Closes the back of an underslung camera on a drone and hangs it from the hull. Heights and widths are from the camera axis, depths from the camera's back face, aft positive.

- Camera: 30 mm square back with M2 threads at (±12, ±12). An O-ring between 24.4 and 28.4 mm diameter must be pressed evenly.
- Lead: 3 mm, on the axis, to be sealed where it comes out.
- Hull: a flat plate, underside 17.5 mm above the axis, with two M3 screws 8.5 mm aft of the back face and 19 mm to each side.
- Load: about 70 g, its centre 20 mm ahead of the back face, at 10 g on a hard landing.
- Surroundings: salt water to 1 m.
- Yearly need: 2,500.

One bent sheet can be both the camera's back cover and its hanger, which saves a joint under water. It is laser-cut from 1.5 mm 5052, an alloy that bends well and stands salt water, and has a single bend of 1.5 mm inside radius.

The upright part is 30 mm wide, to match the camera, and flat to 14.5 mm above the axis, just past the O-ring. It has 2.4 mm holes for the M2 screws and a 6 mm hole on the axis for a sealing grommet. The upper two M2 holes end only 1.3 mm short of the bend, where about 3 mm, twice the thickness, is usual. Cut in the flat, they would be pulled out of shape, so these two are left out of the laser cutting and drilled to 2.4 mm after bending, from the camera's side, where the foot isn't in the drill's way. The model below is the finished part, with all four holes. The foot turns aft, away from the camera, so the hull screws can be reached. Its two ears spread to 47 mm to put the M3 holes outside the camera's width.

A hard landing gives 0.07 × 9.81 × 10 = 6.9 N. At the 30 mm neck before the ears, 24 mm from the load, that is 166 N mm on 11.3 mm³, or 15 MPa. The sheet is far from yielding.

The part in FreeCAD (millimetres):

```python
"""Camera bracket. The camera's back cover, bent into a foot with two ears. X is up and Z aft."""

import math

import FreeCAD as App
import Part
from FreeCAD import Vector

LAND_Z = -39
GASKET_GAP = 1.5
PLATE_T = 3
PLATE_TOP = LAND_Z - GASKET_GAP
PLATE_Z = PLATE_TOP - PLATE_T
CAMERA = 30
CAMERA_AT = (-62, 0, -61)
CAMERA_SCREW = 12
BRACKET_T, BRACKET_BEND, BRACKET_FOOT = 1.5, 1.5, (47, 13)
BRACKET_SCREW = (8.5, 19)
BRACKET_RISE = PLATE_Z - CAMERA_AT[2]
GROMMET_D = 6  # hole for the grommet round the camera's lead
CAMERA_HOLES = [(x * CAMERA_SCREW, y * CAMERA_SCREW) for x in (-1, 1) for y in (-1, 1)]  # the upper two are left out of the laser cutting, and drilled after bending

outer = BRACKET_BEND + BRACKET_T


def bend(radius):
    """Points at the start, middle and end of a bend, from the cover to the foot."""
    x, z = BRACKET_RISE - outer, outer
    d = radius * math.sqrt(0.5)
    y = -CAMERA / 2
    return Vector(x, y, z - radius), Vector(x + d, y, z - d), Vector(x + radius, y, z)


# Side profile, with both bend radii
o1, o2, o3 = bend(outer)
i1, i2, i3 = bend(BRACKET_BEND)
y0 = -CAMERA / 2
side = Part.Wire([
    Part.makePolygon([i1, Vector(-CAMERA / 2, y0, BRACKET_T)]).Edges[0],
    Part.makeLine(Vector(-CAMERA / 2, y0, BRACKET_T), Vector(-CAMERA / 2, y0, 0)),
    Part.makeLine(Vector(-CAMERA / 2, y0, 0), o1),
    Part.Arc(o1, o2, o3).toShape(),
    Part.makeLine(o3, Vector(BRACKET_RISE, y0, BRACKET_FOOT[1])),
    Part.makeLine(Vector(BRACKET_RISE, y0, BRACKET_FOOT[1]), Vector(BRACKET_RISE - BRACKET_T, y0, BRACKET_FOOT[1])),
    Part.makeLine(Vector(BRACKET_RISE - BRACKET_T, y0, BRACKET_FOOT[1]), i3),
    Part.Arc(i3, i2, i1).toShape(),
])
bracket = Part.Face(side).extrude(Vector(0, CAMERA, 0))

# Foot with two ears
x0 = BRACKET_RISE - BRACKET_T
z0 = BRACKET_SCREW[0]
r = BRACKET_FOOT[1] - z0
w = BRACKET_FOOT[0] / 2 - r
slot = Part.Wire([
    Part.makeLine(Vector(x0, -w, z0 - r), Vector(x0, w, z0 - r)),
    Part.Arc(Vector(x0, w, z0 - r), Vector(x0, w + r, z0), Vector(x0, w, z0 + r)).toShape(),
    Part.makeLine(Vector(x0, w, z0 + r), Vector(x0, -w, z0 + r)),
    Part.Arc(Vector(x0, -w, z0 + r), Vector(x0, -w - r, z0), Vector(x0, -w, z0 - r)).toShape(),
])
foot = Part.Face(slot).extrude(Vector(BRACKET_T, 0, 0))
bracket = bracket.fuse(foot).removeSplitter()

holes = [Part.makeCylinder(1.7, BRACKET_T + 2, Vector(x0 - 1, y, z0), Vector(1, 0, 0)) for y in (-BRACKET_SCREW[1], BRACKET_SCREW[1])]
holes += [Part.makeCylinder(1.2, BRACKET_T + 2, Vector(x, y, -1)) for x, y in CAMERA_HOLES]
holes.append(Part.makeCylinder(GROMMET_D / 2, BRACKET_T + 2, Vector(0, 0, -1)))
bracket = bracket.cut(holes)

result = bracket
Part.show(result)
```
